- A removable cover that keeps fingers out of a toothed-belt drive.
- Datum: the roller's axis, on the outer face of the back plate that the cover sits on. Lengths run along the line to the motor's shaft.
- Pulleys: at 0 and 110 mm, flanges 22 across. Hubs 16 across and shaft ends reach 16 mm from the face.
- The motor's pulley can move 1.25 mm further out when the belt is tightened. It moves level with the table, while the line to its shaft slopes down by 23°: that is 1.15 mm along the line and 0.5 mm across it, upward.
- Pillars: at 30 and 80 mm, 7 across and 17 high, each with a pilot for a 2.9 mm tapping screw. The belt runs pass 8.6 mm to each side of their centres.
- The table is 16.4 mm below the motor's shaft.
- No drive load; knocks from hands in a classroom.
- Make 150 a year.

Fingers must stay out, yet the cover has little room above the table. It is a thin shell that follows the drive closely: 13.6 mm in radius round both shafts, with walls of 1.6. That leaves 1 mm round the pulley flanges and over 2 mm above the table. With the motor fully out, 0.5 mm is left over the upper side of its pulley. The shell is 1.25 mm longer than the shafts' distance, for the motor's shift.

It is 18.6 deep, so the ceiling lies on the pillars at 17 mm and clears the shaft ends by 1 mm. Rounding the outer edge by 7 mm takes away the corner that hands would meet. The inside is rounded by 5.4, which keeps the wall even and still clears the hubs.

Two short collars inside slip over the pillars with 0.3 mm of play and locate the cover before its screws go in. They are 10.6 across, so the belt passes more than 3 mm away.

PA12 printed from powder is tough enough for knocks and needs no tool at this volume.

The part in FreeCAD (millimetres):

```python
"""Belt guard. The cover over the toothed belt."""

import FreeCAD as App
import Part
from FreeCAD import Vector

GT2_PITCH = 2
GT2_TEETH = 140
PULLEY_TEETH = 30
DRIVE_C = (GT2_TEETH - PULLEY_TEETH) * GT2_PITCH / 2
GUARD_R = 13.6
GUARD_H = 18.6
GUARD_WALL = 1.6
GUARD_ROUND = 7
GUARD_SLOT = 2.5
GUARD_PILLAR = 7
GUARD_PILLARS = (30, 80)


def guard_outline(inset=0):
    """It leaves the motor's pulley room to slide."""
    length = DRIVE_C + GUARD_SLOT / 2
    r = GUARD_R - inset
    return Part.Face(Part.Wire([
        Part.LineSegment(Vector(0, -r, 0), Vector(length, -r, 0)).toShape(),
        Part.Arc(Vector(length, -r, 0), Vector(length + r, 0, 0), Vector(length, r, 0)).toShape(),
        Part.LineSegment(Vector(length, r, 0), Vector(0, r, 0)).toShape(),
        Part.Arc(Vector(0, r, 0), Vector(-r, 0, 0), Vector(0, -r, 0)).toShape(),
    ]))


def rounded_block(outline, height, radius):
    """The outline extruded, with its top edges rounded."""
    block = outline.extrude(Vector(0, 0, height))
    top = [e for e in block.Edges if e.CenterOfMass.z > height - 0.01]
    return block.makeFillet(radius, top)


outline, inside = guard_outline(), guard_outline(GUARD_WALL)
room = rounded_block(inside, GUARD_H - GUARD_WALL, GUARD_ROUND - GUARD_WALL)
guard = rounded_block(outline, GUARD_H, GUARD_ROUND).cut(room)

for x in GUARD_PILLARS:  # collars locate it on the pillars
    base = Vector(x, 0, GUARD_H - GUARD_WALL - 2.5)
    collar = Part.makeCylinder(GUARD_PILLAR / 2 + 1.8, 2.5, base)
    collar = collar.cut(Part.makeCylinder(GUARD_PILLAR / 2 + 0.3, 2.5, base))
    guard = guard.fuse(collar)
    guard = guard.cut(Part.makeCylinder(3.3 / 2, GUARD_WALL + 2.5, base))

result = guard.removeSplitter()
Part.show(result)
```
